The magnets of a drone's outer-rotor motor need a carrier that also closes their magnetic circuit. Heights are from the arm's axis.

The 42 magnets form a ring 85.56 mm outside and 20 mm long, from 13 to 33 mm, weighing 68 g. Expect a field of about 0.8 T in the air gap, at 81.8 mm diameter. Above, the bell's cap has a spigot 85.55 mm across, from 33.5 to 36.5 mm, under a rim of 89 mm. Peak torque of 6 N m passes from the magnets to that spigot, at up to 4,400 rpm.

Fixed parts lie below at 8 mm height and beside it at 46 mm radius. It works in rain. The yearly need is 360.

The ring has to conduct flux, which rules out aluminium. Mild steel S235 does it, turned from tube and painted outside against rust.

The wall follows from the flux. Half a pole is 81.8 x π / 84 = 3.1 mm wide, and 0.8 T x 3.1 / 1.7 = 1.46 T, below the level where mild steel saturates. So the wall is 1.7 mm, from an 85.6 mm bore to 89 mm outside, flush with the cap and 1.5 mm clear of the fixed parts beside it.

The ring runs from 9 to 36.5 mm. At the top it takes the full 3 mm of spigot, and at the bottom it passes the magnets by 4 mm and stays 1 mm off the housing. Torque puts 6 N m / 43 mm = 140 N on about 800 mm² of bond, or 0.17 MPa, so glue is enough. The bore's 0.05 mm over the spigot is room for it.

The part in FreeCAD (millimetres):

```python
"""Flux ring."""

import FreeCAD as App
import Part
from FreeCAD import Vector

POD_D = 89
RING_BORE, RING_Z, RING_TOP = 85.6, 9, 36.5
RING_SECTION = [(RING_BORE, RING_Z), (POD_D, RING_Z, 0.3), (POD_D, RING_TOP, 0.3), (RING_BORE, RING_TOP, 0.3)]


def chamfered(section):
    """The corners of a half section as (radius, place), with its chamfers cut."""
    corners = [Vector(p[0] / 2, p[1], 0) for p in section]
    points = []
    for k, (corner, entry) in enumerate(zip(corners, section)):
        neighbours = corners[k - 1], corners[(k + 1) % len(corners)]
        points += [corner + (n - corner).normalize() * entry[2] for n in neighbours] if len(entry) > 2 else [corner]
    return [(p.x, p.y) for p in points]


def half_section(section):
    points = [Vector(r, 0, s) for r, s in chamfered(section)]
    return Part.Face(Part.makePolygon(points + points[:1]))


half = half_section(RING_SECTION)
result = half.revolve(Vector(0, 0, 0), Vector(0, 0, 1), 360)
Part.show(result)
```
